- Job: the base of a small powered wrist; it joins the wrist's fork to a classroom robot.
- Datum: the centre of the face that meets the robot.
- Robot side: eight positions for M4 screws on a 16 mm circle round an 8 mm centre hole. Any of the eight may be used, but no two neighbours at once: button heads are 7.6 mm across and the positions 6.1 mm apart.
- Fork side: two upright cheeks, their inner faces 28 mm apart. Each is held by two M4 screws 14 mm ahead of the datum, 8 mm above and below the centre line.
- Both sides must offer the robot's hole pattern too, centred 14 mm ahead.
- Room: a swinging part passes 27 mm ahead of the datum.
- Load: 0.14 N m of bending at the base, plus knocks. Indoors.
- 1,000 a year.

Two parallel faces 28 mm apart on a flat base call for a U. I saw it in 24 mm lengths from an extruded 6063-T6 channel with 1.6 mm walls.

Bent sheet loses on its inner corners. A screw head in the outermost base hole reaches 11.8 mm from the centre, and the wall starts at 12.4 mm. A 2 mm bend radius would hold that head off its seat, while the extrusion's corner is only 0.4 mm: it starts at 12 mm and clears the head by 0.2 mm. With 2 mm legs it would start 11.6 mm from the centre, under the last 0.2 mm of the head, and lift the head's edge by 0.05 mm. The base is 1.6 mm thick for the same reason: a head inside a leg's rearmost hole reaches back to 2.2 mm ahead of the datum, and the corner ends at 2 mm. A 2 mm base would lift that head as much.

The legs are 26 mm long. This leaves 1.9 mm of metal beyond the last hole and stays 1 mm short of the swinging part. The 24 mm height leaves the same 1.9 mm above and below the pattern.

Strength decides nothing: even through the legs' row of holes, 0.14 N m gives under 1 MPa. The holes are 4.2 mm for M4. Outer corners have a 2 mm radius for pupils' hands, and the piece is tumbled and anodised blue.

The model, in FreeCAD:

```python
"""Bracket."""

import math

import FreeCAD as App
import Part
from FreeCAD import Vector

GRID = 8
M4_HOLE = 4.2
BRACKET_W = 28
BRACKET_H = 24
BRACKET_LEG = 26
BRACKET_WALL = 1.6  # screw heads on the inside clear the inner corners by 0.2
BRACKET_R = 2
BRACKET_INNER_R = 0.4
BRACKET_BORE = 8
BRACKET_HOLES = 8
LEG_HOLES_Y = 14


def rounded_block(width, y, radius):
    """Block from y upwards, its two upright edges at y rounded."""
    block = Part.makeBox(width, BRACKET_LEG, BRACKET_H, Vector(-width / 2, y, -BRACKET_H / 2))
    corners = [e for e in block.Edges if abs(e.CenterOfMass.y - y) < 1e-4 and abs(e.CenterOfMass.z) < 1e-4]
    return block.makeFillet(radius, corners)


def hole_pattern(reach):
    """Bore and screw holes along Z, reaching both ways from the origin."""
    bore = Part.makeCylinder(BRACKET_BORE / 2, 2 * reach, Vector(0, 0, -reach))
    holes = []
    for i in range(BRACKET_HOLES):
        angle = 2 * math.pi * i / BRACKET_HOLES
        position = Vector(GRID * math.cos(angle), GRID * math.sin(angle), -reach)
        holes.append(Part.makeCylinder(M4_HOLE / 2, 2 * reach, position))
    return Part.makeCompound([bore] + holes)


bracket = rounded_block(BRACKET_W, 0, BRACKET_R).cut(
    rounded_block(BRACKET_W - 2 * BRACKET_WALL, BRACKET_WALL, BRACKET_INNER_R)
)

leg_corners = [
    e for e in bracket.Edges
    if abs(e.CenterOfMass.y - BRACKET_LEG) < 1e-4 and abs(abs(e.CenterOfMass.z) - BRACKET_H / 2) < 1e-4
]
bracket = bracket.makeFillet(BRACKET_R, leg_corners)

for origin, axis, reach in (
    (Vector(0, 0, 0), Vector(1, 0, 0), BRACKET_WALL),
    (Vector(0, LEG_HOLES_Y, 0), Vector(0, 1, 0), BRACKET_W / 2),
):
    holes = hole_pattern(reach)
    holes.Placement = App.Placement(origin, App.Rotation(axis, 90))
    bracket = bracket.cut(holes.Solids)

result = bracket
Part.show(result)
```
